On a rail vehicle's side wall, a pair of 170 mm wheels, 204 mm to either side of the wall's middle and 85 above the rails, hangs on an inner plate; this outer plate, 24 mm further out, ties it to the vertical guides and the lift. It meets four guide blocks at 105 to either side, heights 300 and 380 (M4 threads on a 26 mm square); spacers to M6 threads at 234, height 207, and 45, height 125; two lift links with M6 threads behind it at 65, height 304; and a cover's M3 screws at height 266, at 0, 97, 120 and 250. One wheel may carry 834 N alone, the tyres turn in this plate's plane, motor cables rise behind it, each tied to the inner plate at 204, height 211, once both plates are on, the lift's nut fills the middle 90 mm above height 360, and 1,200 plates are needed a year.

All the neighbours lie in one plane, so this is a flat plate: 6.35 mm 6061-T6, laser-cut, with every hole drilled in one jig so that the guide blocks aren't forced out of line.

The main band runs from height 192 to 340. That passes 22 mm above the tyres and stays below the lift's nut. Two ears rise to 403 for the upper guide blocks, and a tongue goes down between the wheels to 108 for the lower spacers.

One wheel's 834 N at 204 mm makes 170 N m in the plate's plane. A window sits in the middle, between heights 150 and 230; counting only the 110 mm above it, the stress is 170,000/12,800 = 13 MPa.

Two slots, 38 × 32 mm, let the fitter reach the motor cables' ties. The link screws are countersunk, and the cover's M3 screws find threads in the plate itself. All corners of the outline have 10 mm radii.

The part in CadQuery (millimetres):

```python
"""Long slide plate."""

import math
import cadquery as cq

PLATE_6 = 6.35
CLEAR = {3: 3.4, 4: 4.5, 5: 5.5, 6: 6.6, 8: 9, 12: 13.5}
WHEEL = 204
SLIDE = 262
COVER_SCREWS = (-250, -120, -97, 0, 97, 120, 250)
COVER_ROW = 266
SLIDE_BOTTOM = 192
SLIDE_TOP = 340
RAIL_X = 105
BLOCKS_Z = (300, 380)
BLOCK_HOLES = 13
NUT_BLOCK_Z = 373
NUT_BLOCK_HEIGHT = 22
WING_X = 36
LINK_LENGTH, LINK_ANGLE = 85, 20
LINK_TOP = (WING_X, NUT_BLOCK_Z + NUT_BLOCK_HEIGHT / 2)
LINK_FOOT = (WING_X + LINK_LENGTH * math.sin(math.radians(LINK_ANGLE)), LINK_TOP[1] - LINK_LENGTH * math.cos(math.radians(LINK_ANGLE)))


def both_sides(points):
    return [(side * x, y) for x, y in points for side in (-1, 1)]


def corners(x, y):
    return [(i * x, j * y) for i in (-1, 1) for j in (-1, 1)]


def about(centre, points):
    return [(centre[0] + x, centre[1] + y) for x, y in points]


def spacer_points():
    return both_sides([(WHEEL + 30, 207), (45, 125)])


def block_screw_points():
    return both_sides(p for z in BLOCKS_Z for p in about((RAIL_X, z), corners(BLOCK_HOLES, BLOCK_HOLES)))


right = [
    (60, 108),
    (100, SLIDE_BOTTOM),
    (SLIDE, SLIDE_BOTTOM),
    (SLIDE, SLIDE_TOP),
    (RAIL_X + 25, SLIDE_TOP),
    (RAIL_X + 25, BLOCKS_Z[1] + 23),
    (RAIL_X - 25, BLOCKS_Z[1] + 23),
    (RAIL_X - 25, SLIDE_TOP),
]
left = [(-x, y) for x, y in reversed(right)]

plate = cq.Workplane("XY").polyline(right + left).close().extrude(PLATE_6).edges("|Z").fillet(10)

middle_window = cq.Workplane("XY").center(0, 190).rect(90, 80).extrude(PLATE_6).edges("|Z").fillet(15)
wheel_windows = (
    cq.Workplane("XY")
    .pushPoints(both_sides([(WHEEL - 3, 220)]))
    .rect(38, 32)
    .extrude(PLATE_6)
    .edges("|Z")
    .fillet(10)
)
plate = plate.cut(middle_window).cut(wheel_windows)

plate = (
    plate.faces(">Z")
    .workplane(origin=(0, 0, PLATE_6))
    .pushPoints(spacer_points())
    .hole(CLEAR[6])
    # For ISO 10642 heads.
    .pushPoints(both_sides([LINK_FOOT]))
    .cskHole(CLEAR[6], 2.24 * 6, 90)
    .pushPoints(block_screw_points())
    .hole(CLEAR[4])
    .pushPoints([(x, COVER_ROW) for x in COVER_SCREWS])
    .hole(3)
)

result = plate
```
